A robotic mower cuts with small blades that swing freely on its rotors and are thrown away when blunt; twelve per mower make 48,000 a year for new machines alone. Each turns on a fixed shoulder 6.6 mm in diameter and 1.2 mm high, 62 mm from the rotor's axis, at 3,600 rpm in either direction. Its tip must reach at least 88 mm from that axis to cover the mower's swath, but stay within 91 mm because of the neighbouring rotor, and it has to survive wet grass and stones.

At this volume a flat stamping is the cheapest form, and stainless 420 can be hardened to hold an edge in wet grass. The blade is 36 × 18 mm and 0.6 mm thick, half the shoulder's height, so it swings freely under the screw's head.

Its tip lies 27 mm from the hole's centre. With the blade straight out, the corners then sweep 89.4 mm. Knocked 18° aside, one corner points straight out and reaches 62 + 28.3 + 0.2 for the play in the hole = 90.5 mm, so both limits hold, the upper one by 0.5 mm. Both long edges are ground at 18°, because the rotor turns both ways and wears them in turn.

The blade weighs about 2.4 g, with its centre 72 mm out: 0.0024 × 0.072 × 377² = 25 N. The narrowest section beside the 7 mm hole keeps about 5.5 mm² after grinding, so it sees under 5 MPa. The tail behind the hole tapers to 10 mm, and still leaves 5.5 mm of metal behind the hole.

CAD program (CadQuery, mm):

```python
"""Blade, flat on z = 0 with its hole's centre at the origin and its tip toward +x; the rotor's axis is at x = -62."""

import math
import cadquery as cq

BLADE_L, BLADE_W, BLADE_T, BLADE_TAIL, BLADE_HOLE, BEVEL = 36, 18, 0.6, 9, 7, 18

tip = BLADE_L - BLADE_TAIL
run, w = BLADE_T / math.tan(math.radians(BEVEL)), BLADE_W / 2

piece = (
    cq.Workplane("XY")
    .polyline([(-BLADE_TAIL, -5), (0, -w), (tip, -w), (tip, w), (0, w), (-BLADE_TAIL, 5)])
    .close()
    .extrude(BLADE_T)
    .edges("|Z and (not >X)")
    .fillet(1)
    .edges("|Z and >X")
    .fillet(0.5)
    .faces(">Z")
    .workplane(origin=(0, 0, 0))
    .hole(BLADE_HOLE)
)

bevel = (
    cq.Workplane("YZ", origin=(-20, 0, 0))
    .polyline([(w, 0), (w - 2 * run, 2 * BLADE_T), (w + 1, 2 * BLADE_T), (w + 1, 0)])
    .close()
    .extrude(60)
)

result = piece.cut(bevel).cut(bevel.mirror("XZ"))
```
